The front rocker of a trainer's floor lock turns on a cross shaft, one in each of 120 machines a year. From the shaft's middle, a 15 mm thick crank plate sits at y 8 to 23 and two 15 mm thick legs are centred at y ±58; each end turns on a 10 mm shoulder screw, M8, in a bush whose inner end is at y ±116. A link at y 0 pushes the crank forwards with 2.2 kN, 75 mm above the axis, while the floor lifts each leg with 360 N, 231 mm ahead. The machine would tip forwards about the pads there, so the shaft's weight, behind them, helps to hold it down. Crank and legs are of 6061 aluminium and are welded to the shaft.

The shaft is bent by the link's push and twisted between crank and legs. The push lies at mid-span, so each bush takes 1.1 kN, but it reaches the shaft through the crank, whose middle is 135 mm from that of the farther bush: 1.1 kN × 135 mm gives 149 N m. A solid 28 mm bar has a section modulus of 2,155 mm³, so that is about 69 MPa.

The crank passes on 166 N m. Each leg takes half of it, 83 N m, which adds 19 MPa of shear. Together they come to about 77 MPa, within what 6061 still holds beside a weld, roughly 95 MPa.

In aluminium the shaft weighs 0.37 kg and can be welded to its crank and legs; steel of the same size would weigh 0.7 kg more and could not.

Drawn bar is faced to 227 mm, which leaves 2.5 mm to each bush, and chamfered. Each end is tapped M8, 20 mm deep, for the shoulder screws. The tapping waits until crank and legs are welded on.

The model, in FreeCAD:

```python
"""Nose shaft, lying along z: the origin is the shaft's middle, and z is the brief's y."""

import math
import FreeCAD as App
import Part
from FreeCAD import Vector

ROCKER_HALF = 113.5
NOSE_SHAFT_D = 28


def tan(angle):
    return math.tan(math.radians(angle))


def drill(piece, at, way, d, depth, point=False):
    """Cuts a hole from a place along a direction; point leaves the drill's cone under it."""
    piece = piece.cut(Part.makeCylinder(d / 2, depth, at, way))
    if point:
        piece = piece.cut(Part.makeCone(d / 2, 0, d / 2 / tan(59), at + way * depth, way))
    return piece


d = NOSE_SHAFT_D
length = 2 * ROCKER_HALF
thread = 8
deep = 20

piece = Part.makeCylinder(d / 2, length, Vector(0, 0, -length / 2))
piece = piece.makeChamfer(0.5, [e for e in piece.Edges if isinstance(e.Curve, Part.Circle)])
for s in (1, -1):
    piece = drill(piece, Vector(0, 0, s * length / 2), Vector(0, 0, -s), thread, deep, point=True)

result = piece
Part.show(result)
```
